On each side of our tracked robot, two nose plates carry the front rollers and slide forward to tighten the track. This bar joins the plates and takes the tensioning screw.

Take the middle of the bar as datum. The plates' inner faces are 19.5 mm to either side, and each has a 4.5 mm hole on the bar's axis for an M4 x 10 button screw through 3 mm of plate. An M4 x 20 cap screw crosses the bar's middle at right angles and pushes against the pod's end face, 9.5 mm behind the bar's axis. When the nose is drawn back to free the track, that distance shrinks to 4.5 mm.

Driving hard in reverse, the track's two runs can pull back with about 210 N together. It gets wet and muddy, and the screw is turned in the field. 800 a year.

The distance to the pod sets the thickness: with the nose drawn back there are 4.5 mm from axis to face, so a round bar of 7.96 mm diameter clears by 0.5 mm. It is 39 mm long and squares the plates when its end screws are tightened. Both ends are tapped M4, 9 mm deep, for the 7 mm of screw that comes through the plate.

The tensioning screw needs a thread, and it goes straight through the middle of the bar, nearly 8 mm long. That is the weak section. In the middle of a 39 mm span, 210 N gives 210 x 39 / 4 = 2,050 N mm, and on the two cheeks left beside the hole that is about 143 MPa. I use 7075-T6, which carries this easily and gives a stronger thread than softer aluminium. The bar is turned, cross-tapped in a jig and anodised.

The part in FreeCAD (millimetres):

```python
"""Jack bar."""

import FreeCAD as App
import Part
from FreeCAD import Vector

RIGHT = Vector(1, 0, 0)
SIDES = (-1, 1)
PITCH = {4: 0.7}
LEAD_IN = 0.4
TONGUE_HALF = 19.5


def bored(shape, places, *steps):
    """Stepped holes (diameter, depth) into the faces at those places."""
    for point, way in places:
        top = 0
        for d, depth in steps:
            shape = shape.cut(Part.makeCylinder(d / 2, depth - top, point - way * top, -way))
            top = depth
    return shape


def tapped(shape, places, m, depth):
    return bored(shape, places, (m, depth), (m - PITCH[m], depth + 2 * PITCH[m]))


def make_nose_axle():
    axle = Part.makeCylinder(3.98, 2 * TONGUE_HALF, Vector(0, 0, -TONGUE_HALF))
    rims = [e for e in axle.Edges if isinstance(e.Curve, Part.Circle)]
    axle = axle.makeChamfer(LEAD_IN, rims)
    ends = [(Vector(0, 0, s * TONGUE_HALF), Vector(0, 0, s)) for s in SIDES]
    return tapped(axle, ends, 4, 9)


def make_jack_bar():
    return bored(make_nose_axle(), [(Vector(4, 0, 0), RIGHT)], (4, 8))


result = make_jack_bar()
Part.show(result)
```
